The tail of a low driverless vehicle needs a removable cover that carries its controls, 200 a year and without hardened moulds. Across from the centre line and up from the floor, it holds an upright touch screen centred at (0, 203), with a 246 x 164 mm bezel and a 228 x 146 mm body; a 22 mm stop button at (152, 265); 16 mm buttons at (152, 231) and (152, 200); and 22 mm sensors at height 90, at 0 and 114 mm to each side. It continues a body that bows at 750 mm radius and leans in toward the top, between side covers that end 205.75 mm out at the bottom and 189.75 at height 305. Brackets take screws with 6 mm shoulders at (±162, 81) and (±177, 200), rubber-faced stays wait behind (±112, 283) and rubber pads behind (±174, 259), and the screen and stop button must each take a 200 N push.

A double-curved skin at this volume, with no hard tooling, points to vacuum forming. I use ABS with a 3 mm wall, routed and drilled after forming, then painted.

The skin leans by about 8 degrees at the screen's height and is bowed as well, so a screen can't seal on it. A recess gives it a flat, upright face. On the centre line it is about 20 mm deep at the top and 45 mm at the bottom, and its walls have 6 to 20 degrees of draft to leave the tool. The window is 229 x 147 mm, so the body passes and the bezel covers the edge. The recess floor also rests on the stays, which help to take the push on the screen.

The buttons stay on the outer skin, beside the recess. Their holes are 22.3 and 16.2 mm and square to the skin, so collars sit flat. The pad beside the stop button backs the skin and helps to take the push there. The four screw holes are 7.5 mm round 6 mm shoulders: ABS grows with heat, and welded brackets are never quite in place. The seams leave 1.5 mm to the side covers.

CAD program (CadQuery, mm):

```python
"""Screen panel."""

import math
import cadquery as cq

HALF_W, HALF_L = 280, 350
END_R, CORNER_R = 750, 125
SKIRT_Z = 30
SHELL_TOP = 305
WALL = 3
FLANK_R, FLANK_Z = 1800, -50  # the arc that the sides lean in on, and the height of its centre
CREASE_Z, PANEL_Z, TUCK = 64, 27, 5  # the screen panel tucks in below its crease
SEAM_LOW, SEAM_HIGH, SEAM_GAP = 205, 189, 1.5
TOP_Z = 330
SCREEN_Z = 203
WINDOW_W, WINDOW_H, WINDOW_R = 229, 147, 7
RECESS_Y, RECESS_X, RECESS_Z, RECESS_R = -299, (-144, 128), (115, 290), 8
RECESS_DRAFT = (20, 8, 6, 8)  # left, right, below, above
BUTTON_X, ESTOP_Z, START_Z, HALT_Z = 152, 265, 231, 200
SONAR_PITCH, SONAR_Z = 114, 90
HOLE_22 = 22.3
HOLE_16 = 16.2
LOW_SCREW_X, LOW_SCREW_Z, HIGH_SCREW_X, HIGH_SCREW_Z = 162, 81, 177, 200
COVER_HOLE = 7.5
SIDES = (-1, 1)
CORNER_X = HALF_W - CORNER_R
CORNER_Y = HALF_L - END_R + math.sqrt((END_R - CORNER_R) ** 2 - CORNER_X**2)


def tan(degrees):
    return math.tan(math.radians(degrees))


def inset(z, depth=0):
    """How far the skin, or a layer that deep under it, has leant in at height z."""
    return math.sqrt(FLANK_R**2 - (SKIRT_Z - FLANK_Z) ** 2) - math.sqrt((FLANK_R - depth) ** 2 - (z - FLANK_Z) ** 2)


def lean(z):
    return math.asin((z - FLANK_Z) / FLANK_R)


def seam(z):
    return SEAM_LOW + (SEAM_HIGH - SEAM_LOW) * (z - SKIRT_Z) / (SHELL_TOP - SKIRT_Z)


def plan():
    """The outline of the screen end from above: a bowed end between two round corners."""
    turn = math.acos(CORNER_X / (END_R - CORNER_R))
    (x0, y0), (x1, y1), (x2, y2) = (
        (CORNER_X + CORNER_R * math.cos(a), -CORNER_Y - CORNER_R * math.sin(a)) for a in (0, turn / 2, turn)
    )
    return (
        cq.Workplane("XY")
        .moveTo(x0, y0)
        .threePointArc((x1, y1), (x2, y2))
        .threePointArc((0, -HALF_L), (-x2, y2))
        .threePointArc((-x1, y1), (-x0, y0))
        .wire()
    )


def end_y(x, d):
    return HALF_L - END_R + math.sqrt((END_R - d) ** 2 - x**2)


def end_spot(x, z):
    """A place on the screen end's skin, with Z square to the leaning skin."""
    y = end_y(x, inset(z))
    out_x, out_y = x, -(y - HALF_L + END_R)
    rise = math.hypot(out_x, out_y) * math.tan(lean(z))
    return cq.Plane(origin=(x, -y, z), normal=(out_x, out_y, rise))


def hull(depth, z0, z1):
    """The body inside the skin (depth 0), or inside the covers (depth WALL), round the screen end."""
    core = HALF_W - 100
    knee, middle, high = ((HALF_W - inset(z, depth), z) for z in (CREASE_Z, (CREASE_Z + z1) / 2, z1))
    return (
        cq.Workplane("XZ", origin=(0, -CORNER_Y, 0))
        .moveTo(knee[0] - (CREASE_Z - z0) * tan(TUCK), z0)
        .lineTo(*knee)
        .threePointArc(middle, high)
        .lineTo(core, z1)
        .lineTo(core, z0)
        .close()
        .sweep(plan(), transition="transformed")
    )


def recess(grow):
    """The hollow for the screen, or that hollow with the wall round it."""
    sections = []
    for depth in (-grow, 70):
        left, right, below, above = (depth * tan(a) + grow / math.cos(math.radians(a)) for a in RECESS_DRAFT)
        x0, x1, z0, z1 = RECESS_X[0] - left, RECESS_X[1] + right, RECESS_Z[0] - below, RECESS_Z[1] + above
        section = cq.Sketch().rect(x1 - x0, z1 - z0).vertices().fillet(RECESS_R + above)
        sections.append(section.moved(cq.Location(((x0 + x1) / 2, (z0 + z1) / 2, depth))))
    return (
        cq.Workplane("XZ", origin=(0, RECESS_Y, 0))
        .placeSketch(*sections)
        .loft()
        .faces(">Y")
        .edges()
        .fillet(1.5 + grow)
    )


def screen_end(depth, z0, z1):
    """The screen end of the hull with its recess."""
    room = cq.Workplane("XY", origin=(0, -HALF_L, 0)).box(2 * SEAM_LOW + 30 + 2 * depth, 190 + 2 * depth, 800)
    body = hull(depth, z0, z1).intersect(room).cut(recess(depth))
    front = max((f for f in body.faces().vals() if f.innerWires()), key=lambda f: f.Area())
    return body.newObject(front.innerWires()[0].Edges()).fillet(WALL + 2 - depth)


def between_seams(gap):
    """The room between the two seams up to the shell's top, widened by gap on each side."""
    corners = [(s * (seam(z) + gap), z) for s, z in ((-1, 0), (1, 0), (1, SHELL_TOP), (-1, SHELL_TOP))]
    return cq.Workplane("XZ").polyline(corners).close().extrude(400, both=True)


SKIRT_SPOTS = [end_spot(s * LOW_SCREW_X, LOW_SCREW_Z) for s in SIDES]
TAIL_SPOTS = [end_spot(s * HIGH_SCREW_X, HIGH_SCREW_Z) for s in SIDES]
ESTOP_AT, START_AT, HALT_AT = (end_spot(BUTTON_X, z) for z in (ESTOP_Z, START_Z, HALT_Z))
SONARS_AT = [end_spot(k * SONAR_PITCH, SONAR_Z) for k in (-1, 0, 1)]


def bore(body, places, d, depth=10):
    """Holes through a part, each along the Z of its place."""
    for place in places:
        body = body.cut(cq.Workplane(place).circle(d / 2).extrude(depth / 2, both=True))
    return body


window = (
    cq.Workplane("XZ", origin=(0, RECESS_Y, SCREEN_Z))
    .placeSketch(cq.Sketch().rect(WINDOW_W, WINDOW_H).vertices().fillet(WINDOW_R))
    .extrude(2 * WALL, both=True)
)

part = (
    screen_end(0, PANEL_Z, TOP_Z)
    .cut(screen_end(WALL, 10, TOP_Z + 10))
    .intersect(between_seams(-SEAM_GAP / 2))
    .cut(window)
)
part = bore(part, [ESTOP_AT, *SONARS_AT], HOLE_22)
part = bore(part, [START_AT, HALT_AT], HOLE_16)
part = bore(part, SKIRT_SPOTS + TAIL_SPOTS, COVER_HOLE)

result = part
```
